Foot of a palletizing robot, bolted to concrete in a dusty hall. Datum: floor and slewing axis; x forward, mm.
- Slewing reducer: sits at z = 352 on a 520 spigot, 24 M12 on 545. Its body, 490 across, hangs down to z = 255 and is filled with grease.
- A turning cable tube, 110 across, ends at z = 232; its seal is 110 x 130 x 12.
- Stop post, 88 x 36, at x = -333: let in 50, two M12 52 apart. It takes 285 kN sideways, at z = 377.
- Connector plate 500 x 220 at x = -535, centred at z = 155: eight M6 at y = ±75 and ±225, 97.5 above and below centre.
- Bottom cover 540 x 540, sixteen M6.
- Earth bar facing the plate: two M6, 144 apart.
- Cable clamp inside, on the casting's floor at x = -290, y = 0: one M8 screw from below.
- Fork tines 150 x 60 must lift the robot.
- Footprint within 1,250 x 1,250.
- 200 a year.

The worst load is the stop: 285 kN x 0.333 m = 95 kN m of twist. I spread four feet to 1,020 x 1,110 and give them eight 25 mm holes for M24, about 605 from the axis. Each anchor then takes 95 / (8 x 0.605) = 20 kN of shear.

A hollow body with this many seats suits a sand casting in ductile iron, with 20 mm walls round one large core. Ribs stiffen the skirt inside.

The reducer hangs in a closed pot, which leaves 7 mm round its body. The pot's 20 mm floor holds the tube's seal, so grease stays out of the electrical space below; a plugged port in front drains it.

The post stands in a slot 50 deep, in a buttress grown from the neck, so the walls of the slot take its side load and not the screws. Two tunnels of 165 x 70 pass through the body for the tines. Only the feet, the seats of reducer and seal, the slot and the holes are machined.

The part in build123d (millimetres):

```python
"""Base."""

import math
from collections import namedtuple
from functools import cache
from build123d import *

DRAFT, LEAD_IN, EDGE_BREAK = 1, 1, 0.5
PLAY = 0.04
Thread = namedtuple("Thread", "pitch pilot clear head key seat")
METRIC = {3: Thread(0.5, 2.5, 3.4, 5.5, 2.5, 6.5), 4: Thread(0.7, 3.3, 4.5, 7, 3, 8), 6: Thread(1, 5, 6.6, 10, 5, 11),
          8: Thread(1.25, 6.8, 9, 13, 6, 15), 10: Thread(1.5, 8.5, 11, 16, 8, 18), 12: Thread(1.75, 10.2, 13.5, 18, 10, 20),
          16: Thread(2, 14, 17.5, 24, 14, 26), 20: Thread(2.5, 17.5, 22, 30, 17, 33)}  # ISO 261, 273 and 4762
HOLD_D = 8.5  # drilled holes for the bolts that hold the casting on the machine's table
SLOT_RUN = 2  # a pilot or a first dowel locates a piece; the dowel that clocks it stands in a slot toward that, so much longer than wide
PIN_SUNK = 7
BASE_X, BASE_Y, BASE_CORNER = 510, 555, 160
FOOT_H, FOOT_X, FOOT_Y, BASE_FLANGE = 18, 185, 255, 42
SKIRT_LOW, SKIRT_HIGH, SKIRT_Z, SKIRT_FLAT = (490, 640), (380, 542), 285, 471  # half axes of the oval skirt; its flat side at the top
NECK_R, NECK_Z, BASE_H, BASE_WALL = 285, 305, 352, 20
NOTCH_Y, NOTCH_Z = 125, 165
FORK_Y, FORK_Z, FORK_W, FORK_H = 377, 220, 165, 70  # fork-lift tunnels
BOX_X, BOX_Y, BOX_Z = -535, 280, 290  # connector box at the rear
PANEL_W = 500
PANEL_H = 220
PANEL_Z = 155
PANEL_RIM = 25
HATCH_L, HATCH_W, HATCH_RIM = 540, 540, 25  # opening in the base's floor
POT_Z, POT_FLOOR = 228, 20  # closed pot under the J1 reducer
ANCHORS = [(350, 500), (462, 385)]
STOP_R = 333
POST_L = 88
POST_W = 36
POST_SUNK = 50
POST_SCREWS = (-26, 26)
BUTTRESS = [(-262, -125, 10), (-262, 125, 10), (-371, 42, 10), (-371, -42, 10)]  # x, y; round the stop post's slot
BUTTRESS_ROOM = [(-318, 50, 11), (-294, 72, 14)]  # cored from below on both sides
J1_SPIGOT = 520
J1_PCD = 545
J1_BODY = 490
CORD = 3
TUBE_D = 110
TUBE_SEAL = (110, 130, 12)
EARTH_PITCH = 18
EARTH_WAYS = ("J1", "J2", "J3", "J4", "lower arm", "forearm", "socket")  # from the bottom up, a screw to each wire
X, Y, Z = Vector(1, 0, 0), Vector(0, 1, 0), Vector(0, 0, 1)
ON_FLOOR = (Align.CENTER, Align.CENTER, Align.MIN)
SIDES = (-1, 1)  # right, left


def polar(radius, angle):
    return radius * math.cos(math.radians(angle)), radius * math.sin(math.radians(angle))


def outline(circles, inset=0):
    """The face inside a belt of lines and arcs round the circles."""
    rings = [(Vector(x, y), r - inset) for x, y, r in circles]
    spans = []
    for (a, ra), (b, rb) in zip(rings, rings[1:] + rings[:1]):
        way = (b - a).normalized().rotate(Axis.Z, math.degrees(math.asin((ra - rb) / (b - a).length)))
        spans.append((a + way.cross(Z) * ra, b + way.cross(Z) * rb, way))
    with BuildSketch() as sketch:
        with BuildLine():
            for (start, end, way), following in zip(spans, spans[1:] + spans[:1]):
                Line(start, end)
                TangentArc(end, following[0], tangent=way)
        make_face()
    face = sketch.face()
    return face if face.normal_at().Z > 0 else -face


def oblong(width, height, radius, x=0, y=0):
    return [(x + u * (width / 2 - radius), y + v * (height / 2 - radius), radius) for u, v in ((-1, -1), (1, -1), (1, 1), (-1, 1))]


def on(at, out):
    """The plane at a point, with its normal out of the metal."""
    return Plane(at, x_dir=Y if abs(out.X) > 1e-6 else X, z_dir=out)


def prism(plane, circles, height, edge=0, draft=DRAFT, fall=(0, 0), inset=0):
    """An outline drawn up from a plane with draft; its top has rounded edges, and falls by so much a mm in x and y."""
    with BuildPart() as body:
        extrude(outline(circles, inset), amount=height + 40 * any(fall), taper=draft)
        top = Plane((0, 0, height), z_dir=(*fall, 1))
        if any(fall):
            split(bisect_by=top, keep=Keep.BOTTOM)
        if edge:
            fillet(body.faces().filter_by(top).sort_by(Axis.Z)[-1].edges(), edge)
    return body.part.moved(plane.location)


def boss(at, out, diameter, height, draft=DRAFT, stock=0):
    """A round boss whose face lies at a point; stock is left on that face for machining."""
    plane = on(Vector(at) + out * stock, -out)
    if not draft:
        return Solid.make_cylinder(diameter / 2, height + stock, plane)
    slope = math.tan(math.radians(draft))
    return Solid.make_cone(diameter / 2 - stock * slope, diameter / 2 + height * slope, height + stock, plane)


def turned(profile):
    """A profile of (diameter, z) revolved about z."""
    with BuildPart() as body:
        with BuildSketch(Plane.XZ):
            with BuildLine():
                Polyline([(d / 2, z) for d, z in profile], close=True)
            make_face()
        revolve(axis=Axis.Z)
    return body.part


def circle(at, out, pcd, count, start=0):
    """Points on a pitch circle: so many at even steps, or at the angles listed."""
    angles = count if isinstance(count, tuple) else [start + 360 * k / count for k in range(count)]
    return [on(at, out).from_local_coords(polar(pcd / 2, a)) for a in angles]


Holes = namedtuple("Holes", "name at out d depth through thread thread_depth seat seat_depth reamed pitch", defaults=(False, 0, 0, 0, 0, False, 0))
Bore = namedtuple("Bore", "name at out d depth through", defaults=(False,))
Groove = namedtuple("Groove", "name at out bore")
DowelSlot = namedtuple("DowelSlot", "name at out along d depth")


def tapped(name, at, out, size, depth, through=False):
    return Holes(name, at, out, METRIC[size].pilot, depth if through else depth + 3 * METRIC[size].pitch, through, size, depth, pitch=METRIC[size].pitch)


def ports(name, at, out, depth):
    return Holes(name, at, out, 9, depth, True, 10, depth, pitch=1)


def clear(name, at, out, size, depth, sunk=0):
    return Holes(name, at, out, METRIC[size].clear, depth, True, seat=METRIC[size].seat if sunk else 0, seat_depth=sunk)


def dowelled(name, at, out, d, depth, through=False):
    return Holes(name, at, out, d, depth, through, reamed=True)


def drilled(name, at, out, d, depth):
    return Holes(name, at, out, d, depth, True)


def face_groove(bore, z, down):
    """A face groove for an O-ring, squeezed by a fifth."""
    return turned([(bore - 1, z), (bore + 2 * CORD + 1, z), (bore + 2 * CORD + 1, z - down * 0.8 * CORD), (bore - 1, z - down * 0.8 * CORD)])


def dowel_slot(d, depth):
    """A slot along x that a dowel slips into."""
    with BuildPart() as slot:
        for mouth, length, taper in ((0, depth, 0), (EDGE_BREAK, EDGE_BREAK, 45)):
            with BuildSketch():
                SlotCenterToCenter(SLOT_RUN, d + PLAY + 2 * mouth)
            extrude(amount=-length, taper=taper)
    return slot.part


def machine(*features):
    """Cuts bores and slots, each with its lead-in, grooves and rows of holes into the part that is being built."""
    holes = []
    for f in features:
        if isinstance(f, Bore):
            mouth, end = f.d + 2 * LEAD_IN, -f.depth - f.through
            add(turned([(0, 0), (mouth, 0), (f.d, -LEAD_IN), (f.d, end), (0, end)]).moved(on(f.at, f.out).location), mode=Mode.SUBTRACT, clean=False)
            continue
        if isinstance(f, Groove):
            add(face_groove(f.bore, 0, 1).moved(on(f.at, f.out).location), mode=Mode.SUBTRACT)
            continue
        if isinstance(f, DowelSlot):
            holes.append(dowel_slot(f.d, f.depth).moved(Plane(f.at, x_dir=f.along, z_dir=f.out).location))
            continue
        profile, z = [(0, 0)], 0
        for d, depth in ((f.seat, f.seat_depth), (f.thread, f.thread_depth), (f.d, f.depth)):
            if d and -depth < z:
                profile, z = profile + [(d, z), (d, -depth)], -depth
        hole = turned(profile + [(0, z)])
        holes += [hole.moved(on(p, f.out).location) for p in f.at]
    if holes:
        add(holes, mode=Mode.SUBTRACT)


def is_cored(feature):
    return isinstance(feature, Bore) and (feature.through or feature.depth > 12)


def cored(features, stock):
    """What the cores leave of the large bores."""
    return [boss(f.at, f.out, f.d - 2 * stock, f.depth + (stock + 1 if f.through else -stock), 0, PIN_SUNK + 2 * stock) for f in features if stock and is_cored(f)]


HATCH_SCREWS = [(x, s * (HATCH_W - HATCH_RIM) / 2)[::turn] for x in (-195, -65, 65, 195) for s in SIDES for turn in SIDES]
PANEL_SCREWS = [(y, s * (PANEL_H - PANEL_RIM) / 2) for y in (-225, -75, 75, 225) for s in SIDES]
PANEL = Plane((BOX_X, 0, PANEL_Z), x_dir=-Y, z_dir=-X)
J1_CASE_SCREWS = circle((0, 0, BASE_H), Z, J1_PCD, 24, 7.5)
BASE_HOLD, BASE_CLAMP_X, EARTH_AT = (486, 310), -290, Vector(-490, 195, PANEL_Z)  # the earth bar faces the panel's opening
EARTH_RIB, EARTH_FIXINGS = Plane(EARTH_AT, x_dir=Z, z_dir=-X), [(s * EARTH_PITCH * (len(EARTH_WAYS) + 1) / 2, 0) for s in SIDES]
POST_SLOT = oblong(POST_L + 32, POST_W + PLAY, 10, -STOP_R - 6)
BASE_DRAIN = Vector(NECK_R + 2, 0, POT_Z + POT_FLOOR + 12)  # reached through the front notch
BASE_FEATURES = [
    Bore("reducer seat", (0, 0, BASE_H), Z, J1_SPIGOT, 25),
    Bore("seal seat", (0, 0, POT_Z + POT_FLOOR), Z, TUBE_SEAL[1], TUBE_SEAL[2]),
    tapped("reducer screws", J1_CASE_SCREWS, Z, 12, 28),
    Holes("anchor holes", [(u * x, v * y, BASE_FLANGE) for x, y in ANCHORS for u in SIDES for v in SIDES], Z, 25, BASE_FLANGE, True, seat=44, seat_depth=1),
    dowelled("floor dowels", [(u * 410, v * 446, BASE_FLANGE) for u in SIDES for v in SIDES], Z, 16, BASE_FLANGE, True),
    drilled("hold-down holes", [(u * BASE_HOLD[0], v * BASE_HOLD[1], BASE_FLANGE) for u in SIDES for v in SIDES], Z, HOLD_D, BASE_FLANGE),
    clear("clamp screw", [(BASE_CLAMP_X, 0, FOOT_H)], -Z, 8, BASE_FLANGE - FOOT_H),
    tapped("earth bar screws", [EARTH_RIB.from_local_coords(p) for p in EARTH_FIXINGS], -X, 6, 14),
    tapped("cover screws", [(x, y, FOOT_H) for x, y in HATCH_SCREWS], -Z, 6, 14),
    tapped("panel screws", [PANEL.from_local_coords(p) for p in PANEL_SCREWS], -X, 6, 14),
    tapped("post screws", [(x - STOP_R, 0, BASE_H - POST_SUNK) for x in POST_SCREWS], Z, 12, 22),
    ports("grease drain", [BASE_DRAIN], X, 37)]


def skirt(wall=0):
    """The oval cone with its two flat sides."""
    with BuildPart() as body:
        for z, (a, b) in ((BASE_FLANGE, SKIRT_LOW), (SKIRT_Z, SKIRT_HIGH)):
            with BuildSketch(Plane.XY.offset(z)):
                Ellipse(b - wall, a - wall, rotation=90)
        loft(ruled=True)
        for s in SIDES:
            split(bisect_by=base_side(s).offset(-wall), keep=Keep.BOTTOM)
        if wall:
            split(bisect_by=Plane.XY.offset(SKIRT_Z - wall), keep=Keep.BOTTOM)
        else:
            fillet(body.edges().filter_by_position(Axis.Z, BASE_FLANGE + 1, SKIRT_Z + 1), 10)
    return body.part


def base_side(s):
    return Plane((0, s * BASE_Y, 0), x_dir=X, z_dir=(0, s * SKIRT_Z, BASE_Y - SKIRT_FLAT))


@cache
def base_skin(stock=0):
    corner = [(BASE_X - 20, BASE_Y - BASE_CORNER, 20), (BASE_X - BASE_CORNER, BASE_Y - 15, 20)]
    plan = [(u * x, v * y, r) for u, v in ((1, 1), (-1, 1), (-1, -1), (1, -1)) for x, y, r in corner[::u * v]]
    parting = Plane.XY.offset(FOOT_H)
    with BuildPart() as foot:
        add(prism(parting, [(BASE_X - 20, FOOT_Y + 20, 20), *corner, (FOOT_X + 20, BASE_Y - 15, 20), (FOOT_X + 20, 430, 20), (400, FOOT_Y + 20, 20)],
                  FOOT_H + stock, draft=3).mirror(parting))
        add(boss((*BASE_HOLD, FOOT_H - 4), Z, 20, FOOT_H + stock, 10), mode=Mode.SUBTRACT)
        mirror(about=Plane.XZ)
        mirror(about=Plane.YZ)
    with BuildPart() as skin:
        add([prism(parting, plan, BASE_FLANGE - FOOT_H, 5, draft=3), foot.part])
        for s in SIDES:
            split(bisect_by=base_side(s), keep=Keep.BOTTOM)
        add(skirt())
        add(turned([(0, SKIRT_Z - 2), (740, SKIRT_Z - 2), (2 * NECK_R + 26, NECK_Z - 6), (2 * NECK_R - 4, NECK_Z + 6), (0, NECK_Z + 6)]))
        add(prism(on((400, 0, NECK_Z + 20), -Z), oblong(400, 2 * NOTCH_Y + 8, 20), NECK_Z + 20 - NOTCH_Z, 10, draft=1.5), mode=Mode.SUBTRACT)
        add(boss((0, 0, BASE_H), Z, 2 * NECK_R, BASE_H - NOTCH_Z + 10, stock=stock))
        add(prism(parting, oblong(290, 2 * BOX_Y, 16, BOX_X + 130), BOX_Z - FOOT_H, 8))
        split(bisect_by=PANEL, keep=Keep.BOTTOM)
        add(prism(Plane.XY.offset(SKIRT_Z - 5), BUTTRESS, BASE_H - SKIRT_Z + 5 + stock))
        add(prism(on((0, 0, BASE_H + stock), -Z), POST_SLOT, POST_SUNK, draft=2 * bool(stock), inset=stock), mode=Mode.SUBTRACT)
    return skin.part


@cache
def base_rooms(stock=0):
    tunnels = [prism(Plane.YZ.offset(-420), oblong(FORK_W, FORK_H, 12, s * FORK_Y, FORK_Z), 840, draft=0) for s in SIDES]
    with BuildPart() as hollow:
        add(skirt(BASE_WALL))
        add(prism(Plane.XY.offset(BASE_FLANGE), oblong(260, 2 * (BOX_Y - BASE_WALL), 14, BOX_X + BASE_WALL + 135), BOX_Z - BASE_FLANGE - BASE_WALL - 8, 8))
        for s in SIDES:
            add(prism(Plane.YZ.offset(-500), oblong(FORK_W + 100, FORK_H + 100, 28, s * (FORK_Y + 34), FORK_Z + 34), 1000, draft=0), mode=Mode.SUBTRACT)
        add(prism(on((420, 0, NECK_Z), -Z), oblong(360, 2 * (NOTCH_Y + BASE_WALL), 30), NECK_Z - NOTCH_Z + BASE_WALL, 20, draft=0), mode=Mode.SUBTRACT)
        add(boss((0, 0, POT_Z), -Z, 2 * NECK_R + 4, 100, 0), mode=Mode.SUBTRACT)
        with Locations([(x, s * 420, BASE_FLANGE) for x in (-120, 120) for s in SIDES]):  # ribs
            Box(16, 320, SKIRT_Z, align=ON_FLOOR, mode=Mode.SUBTRACT)
        add(prism(Plane.XY.offset(BASE_FLANGE), oblong(24, 110, 4, EARTH_AT.X + 12, EARTH_AT.Y + 35), BOX_Z, draft=0), mode=Mode.SUBTRACT)  # rib for the earth bar
        add(prism(Plane.XY.offset(FOOT_H - 1), oblong(HATCH_L, HATCH_W, 60), BASE_FLANGE - FOOT_H + 2, draft=0, inset=HATCH_RIM))
        add(prism(PANEL.offset(-40), oblong(PANEL_W, PANEL_H, 35), 52, draft=0, inset=PANEL_RIM))
        add([prism(Plane.XY.offset(POT_Z), [(x, s * y, r) for x, y, r in BUTTRESS_ROOM], BASE_H - POT_Z - BASE_WALL - 4, 6) for s in SIDES])
        add(boss((0, 0, POT_Z - 1), -Z, TUBE_D + 8, POT_FLOOR + 2, 0))
    with BuildPart() as pot:
        add(boss((0, 0, POT_Z + POT_FLOOR), -Z, J1_BODY + 14, BASE_H - POT_Z - POT_FLOOR - 5))
        fillet(pot.edges().sort_by(Axis.Z)[0], 6)
    return [hollow.part, pot.part, *tunnels, *cored(BASE_FEATURES, stock)]


skin = base_skin()
rooms = base_rooms()
features = BASE_FEATURES

with BuildPart() as part:
    add(skin)
    for room in rooms:
        add(room, mode=Mode.SUBTRACT)
    machine(*features)

result = part.part
```
